The front half of a sliding contact beam in a four-pole 630 A switch backs eight copper bridges and travels 30 mm sideways with them, beside arcs and copper at 110 °C. From pole A's centre and the blades' mid-plane, seen from the joint, poles lie at x 0, 65, 130 and 195 mm, each with two bridges of 72 × 8.9 × 6 mm at ±4.55, starting 2.6 mm out, lifting 0.4 mm, notched outside by 8 × 1.2 mm (right y −10, left +10) and pressed by 7.5 mm springs, 6.4 mm long at first, then of 46 N. A 5.2 mm spacer lies at the joint, with ribs 38.4 mm long and 2.5 high at x 97.5, y ±11; the rear half takes 3.5 mm tapping screws at x 32.5 and 97.5 and passes an M3 screw at 162.5, a fixed lid lies 17.3 mm out, fixed channel walls stand at y ±20.3, and 6,000 are needed a year.

The springs push this half away from the joint with 8 × 46 = 368 N, in heat and near arcs, so it is compression moulded in BMC, which insulates and does not soften like a thermoplastic.

Each pole has an open-ended window for its two bridges, with keys that enter their notches and round seats that centre the springs. Between the poles the block is hollowed to a 3.5 mm front wall, with a 13 mm boss round each screw. The middle hollow is 38.8 mm wide and fits the spacer's ribs with about 0.2 mm a side; the rear half has the same play. The ribs carry the cap along and the screws only clamp. But the ribs bear only after 0.2 + 0.2 = 0.4 mm, and in round 3.9 mm holes the tapping screws would touch after (3.9 − 3.5) / 2 = 0.2 mm. So the holes are slots, 4.5 mm long in x and 3.9 mm wide in y, which give these screws (4.5 − 3.5) / 2 = 0.5 mm a side in x. The M3 screw has the same slot: it is fixed in the slider behind the rear half, which has 0.1 mm of play of its own, so it needs 0.4 + 0.1 = 0.5 mm, where a round hole gives (3.9 − 3) / 2 = 0.45 mm and the slot (4.5 − 3) / 2 = 0.75 mm. The counterbores are 8.5 mm wide at the front and, with their draft, 8.25 mm at the seat, which leaves a 7 mm head (8.25 − 7) / 2 = 0.62 mm a side; 8 mm would leave only 0.37 mm. In y the ribs leave the cap over 2 mm of room and only the tapping screws place it, so the slots hold it there to (3.9 − 3.5) / 2 = 0.2 mm: the channel walls are 20.3 − 20 = 0.3 mm away.

The lid is 0.3 mm away, so the screw heads are sunk. Their seats lie only 2.4 mm from the joint: a 16 mm tapping screw then reaches 16 − 2.4 − 5.2 = 8.4 mm into the rear half.

CAD program (build123d, mm):

```python
"""Carrier cap."""

from math import radians, sin, tan
from build123d import *

DRAFT = 0.6
SHUT_OFF = 3  # draft of a window that breaks a moulded wall
PLAY = 0.2  # a side, on moulded and laser-cut faces
PITCH = 65
POLES = [k * PITCH for k in range(4)]
PARTITIONS = [x + PITCH / 2 for x in POLES[:-1]]
WALL = 3.5
BAR = 6
CARRIER_END, CARRIER_HALF, CARRIER_DEPTH, CARRIER_SEAT = 13, 20, 17, 5
BRIDGE_WIDTH = 8.9
BRIDGE = 6
BRIDGE_LIFT = 0.8
BRIDGE_PAIR, BRIDGE_X = 2 * BRIDGE_WIDTH + PLAY, (BRIDGE_WIDTH + PLAY) / 2
SPACER_HALF = BAR / 2 - 0.4
BRIDGE_KEY, BRIDGE_KEY_Y, BRIDGE_WINDOW, WINDOW_DEPTH = (1.2, 8), 10, BRIDGE_PAIR + 1.2, SPACER_HALF + BRIDGE + BRIDGE_LIFT
CARRIER_CORING = (PITCH - BRIDGE_WINDOW - 2 * WALL, 2 * (CARRIER_HALF - WALL))
CARRIER_SLOT = (4.5, 3.9)  # long in X, so that the spacer's ribs bear before the screws
CARRIER_COUNTERBORE = 8.5
CARRIER_BOSS = 13
CONTACT_SPRING = (7.5, 1, 6.4)  # outside, wire, fitted length; 46 N when closed
SPRING_SEAT, SPRING_FLOOR = CONTACT_SPRING[0] + 2 * PLAY, SPACER_HALF + BRIDGE + CONTACT_SPRING[2]


def outline(corners, plane=Plane.XY):
    """A sketch through corners (x, y), or (x, y, radius) where they are rounded."""
    if sum(a[0] * b[1] - b[0] * a[1] for a, b in zip(corners, corners[1:] + corners[:1])) < 0:
        corners = corners[::-1]
    turns = []
    for before, corner, after in zip(corners[-1:] + corners, corners, corners[1:] + corners[:1]):
        point, radius = Vector(corner[:2]), sum(corner[2:])
        back, on = (Vector(before[:2]) - point).normalized(), (Vector(after[:2]) - point).normalized()
        half = radians(back.get_angle(on)) / 2
        crown = point + (back + on).normalized() * (radius / sin(half) - radius) if radius else point
        turns.append([point + back * radius / tan(half), crown, point + on * radius / tan(half)] if radius else [point])
    edges = []
    for turn, following in zip(turns, turns[1:] + turns[:1]):
        if len(turn) > 1:
            edges.append(Edge.make_three_point_arc(*turn))
        if (following[0] - turn[-1]).length > 1e-6:
            edges.append(Edge.make_line(turn[-1], following[0]))
    with BuildSketch(plane) as sketch:
        add(Face(Wire(edges)))
    return sketch.sketch


def oblong(x0, x1, y0, y1, radius=0):
    return [(x0, y0, radius), (x1, y0, radius), (x1, y1, radius), (x0, y1, radius)]


def centred(width, height, radius=0, at=(0, 0)):
    return oblong(at[0] - width / 2, at[0] + width / 2, at[1] - height / 2, at[1] + height / 2, radius)


def row(xs, y=0):
    return [(x, y) for x in xs]


def pad(corners, start, end, spots=((0, 0),), twin=False, draft=DRAFT, mode=Mode.ADD):
    """A moulded block that narrows from start to end; twin repeats it below the middle."""
    block = extrude(outline(corners), amount=abs(end - start), taper=draft, mode=Mode.PRIVATE)
    if end < start:
        block = block.mirror(Plane.XY)
    with Locations(*[(x, y, start) for x, y in spots]):
        add([block, block.mirror(Plane.XZ)] if twin else block, mode=mode)


def pocket(corners, start, end, spots=((0, 0),), twin=False, draft=DRAFT):
    pad(corners, start, end, spots, twin, draft, Mode.SUBTRACT)


def boss(diameter, start, end, spots=((0, 0),), plane=Plane.XY, draft=0, mode=Mode.ADD):
    """Round bodies along the plane's normal, which narrow from start to end by the draft."""
    length = abs(end - start)
    places = [plane.location * Pos(x, y, (start + end) / 2) * Rot(180 * (end < start), 0, 0) for x, y in spots]
    with Locations(*places):
        if draft:
            Cone(diameter / 2, diameter / 2 - length * tan(radians(draft)), length, mode=mode)
        else:
            Cylinder(diameter / 2, length, mode=mode)


def bore(diameter, start, end, spots=((0, 0),), plane=Plane.XY, draft=0):
    boss(diameter, start, end, spots, plane, draft, Mode.SUBTRACT)


CARRIER_PLAN = oblong(-CARRIER_END, POLES[-1] + CARRIER_END, -CARRIER_HALF, CARRIER_HALF, 1.5)


def carrier_half(coring):
    """Z = 0 is the middle of the spacer between the two halves. Each pole has a keyed window for two bridges, and seats for their springs."""
    keys = [(x + s * (BRIDGE_PAIR / 2 + PLAY), -s * BRIDGE_KEY_Y) for x in POLES for s in (1, -1)]
    pad(CARRIER_PLAN, -SPACER_HALF, -CARRIER_DEPTH)
    pocket(centred(BRIDGE_WINDOW, 2 * (CARRIER_HALF + WALL)), -SPACER_HALF, -WINDOW_DEPTH, row(POLES), draft=SHUT_OFF)
    pad(centred(2 * BRIDGE_KEY[0], BRIDGE_KEY[1] - 2 * PLAY, 0.6), -WINDOW_DEPTH, -SPACER_HALF, keys)
    bore(SPRING_SEAT, -WINDOW_DEPTH, -SPRING_FLOOR, row(x + s * BRIDGE_X for x in POLES for s in (1, -1)), draft=DRAFT)
    pocket(centred(*CARRIER_CORING, 3), -SPACER_HALF, -coring, row(PARTITIONS))
    boss(CARRIER_BOSS, -coring, -SPACER_HALF, row(PARTITIONS), draft=DRAFT)


with BuildPart() as part:
    carrier_half(CARRIER_DEPTH - WALL)
    pocket(centred(*CARRIER_SLOT, CARRIER_SLOT[1] / 2), -SPACER_HALF, -CARRIER_SEAT, row(PARTITIONS), draft=0)
    bore(CARRIER_COUNTERBORE, -CARRIER_DEPTH, -CARRIER_SEAT, row(PARTITIONS), draft=DRAFT)

result = part.part
```
